A vibrating bowl hangs on four banks of leaf springs, and each bank has a main leaf of 24 x 2.5 mm and, beside it, this second leaf, which is exchanged to trim the bowl's natural frequency of about 63 Hz by a hertz or two. Both leaves are clamped at each end between blocks 20 mm long and 24 mm wide, by M10 bolts 110 mm apart, and a shoulder 12.1 mm from the upper bolt's axis keeps the bank square. One end moves 0.54 mm each way, square to the leaf's face, 60 times a second for years; the yearly need is 40.

Bending stiffness goes with the cube of thickness, so a thin leaf gives a fine adjustment. At 1.2 mm it adds 11 % to the main leaf's stiffness ((1.2 / 2.5)³). Going down to 1.0 mm lowers the frequency by about 1.3 Hz.

The leaf is 130 mm long, to fill both clamps, and 24 mm wide, which leaves 0.1 mm to the shoulder. Its 10.5 mm holes lie 110 mm apart, inside the clamps and away from the bending. Over the 90 mm free length the stress is 3 x 206,000 x 1.2 x 0.54 / 90² = 49 MPa, low enough for a life of many hundred million cycles in spring steel.

It is laser-cut from hardened strip, so other thicknesses need no tool. Fatigue cracks would start at a raw cut edge, so the edges are rounded in a drum.

The model, in CadQuery:

```python
"""Large tuning leaf."""

import cadquery as cq

span = 110
clamp_l = 20
bolt = 10
w = 24
t = 1.2

spring = (
    cq.Workplane("XY")
    .box(span + clamp_l, w, t, centered=(True, True, False))
    .edges("|Z")
    .fillet(2)
    .translate((span / 2, 0, 0))
)
holes = (
    cq.Workplane("XY")
    .pushPoints([(0, 0), (span, 0)])
    .circle(bolt / 2 + 0.25)
    .extrude(t)
)

result = spring.cut(holes)
```
